A rigid axle needs one rod to hold it sideways under the frame. Each vehicle has two such axles: 400 rods a year.

Take the axle-side pivot as datum. The frame-side pivot is 297 mm to the side and 68 mm higher when the vehicle stands empty, and both pins point along the vehicle. At each pivot a steel eye, 38 mm across and 32 mm long, meets the rod's end.

Cornering at 0.3 g loads the rod with 1.2 kN in either direction; allow three times that for kerbs. The axle rises up to 70 mm from the empty position, and should shift no more than 10 mm sideways on the way. The rod hangs in the open, in spray and stones.

The pivots fix the length: √(297² + 68²) = 305 mm between eye centres. As the axle rises 70 mm the rod comes almost level and reaches its full 305 mm sideways. The axle therefore shifts about 8 mm, inside the 10 allowed.

A straight tube carries push and pull without bending. I use 25 mm S235 tube with a 2.5 mm wall. Kerb load is 3.6 kN on 177 mm², or 20 MPa, and buckling is far off at this length. Strength would allow a thinner tube, but this wall is easier to weld to the eyes and stands up to stones.

The tube is sawn 16 mm short of each eye's centre and notched to the eye's 38 mm curve. The notch locates the eye for welding and lets the joint run round it. Both notches lie the same way, because the pins are parallel.

CAD program (build123d, mm):

```python
"""Panhard rod, laid along x from the axle-side pivot at the origin; the pins run along z."""

import math
from build123d import *

TYRE_D = 554
AXLE_Z = TYRE_D / 2
TUBE = 40
FLAT = (TUBE, 30, 2, 4)
SMALL = (30, 30, 3, 5)
FRAME_TOP = 515
FRAME_W = 600
FRAME_UNDER = FRAME_TOP - TUBE
RAIL_X = (FRAME_W - TUBE) / 2
WIDE_Y = 335
CRADLE_TOP = 325
CRADLE_UNDER = CRADLE_TOP - FLAT[1]
EYE_D = 38
CLEVIS_REACH = 30
LINK_D = 25
LINK_WALL = 2.5
LOWER_EYE, LOWER_PIVOT = (-40, -66), (WIDE_Y, CRADLE_UNDER - CLEVIS_REACH - AXLE_Z)
UPPER_EYE, UPPER_PIVOT = (110, 40), (WIDE_Y, CRADLE_TOP + CLEVIS_REACH - AXLE_Z)
POST_X = -62
PANHARD_Y = 129
PANHARD_Z = 100
PANHARD_EYE = (POST_X + SMALL[0] / 2 + CLEVIS_REACH, PANHARD_Y, PANHARD_Z)
PANHARD_PIVOT = (RAIL_X, PANHARD_Y, FRAME_UNDER - CLEVIS_REACH - AXLE_Z)
CUT = Mode.SUBTRACT
ON_BASE = (Align.CENTER, Align.CENTER, Align.MIN)


def rod(d, start, end, mode=Mode.ADD):
    """A boss or a hole between two points."""
    run = Vector(end) - Vector(start)
    with Locations(Plane(start, z_dir=run)):
        Cylinder(d / 2, run.length, align=ON_BASE, mode=mode)


def holes(d, spots, z0, z1):
    for x, y in spots:
        rod(d, (x, y, z0), (x, y, z1), CUT)


LINK_SPANS = {"lower_link": math.dist(LOWER_EYE, LOWER_PIVOT), "upper_link": math.dist(UPPER_EYE, UPPER_PIVOT), "panhard_rod": math.dist(PANHARD_EYE, PANHARD_PIVOT)}
LINK_NOTCH = 16  # from an eye's centre to the sawn end
span = LINK_SPANS["panhard_rod"]

with BuildPart() as link:
    rod(LINK_D, (LINK_NOTCH, 0, 0), (span - LINK_NOTCH, 0, 0))
    rod(LINK_D - 2 * LINK_WALL, (0, 0, 0), (span, 0, 0), CUT)
    holes(EYE_D, [(0, 0), (span, 0)], -LINK_D, LINK_D)

result = link.part
```
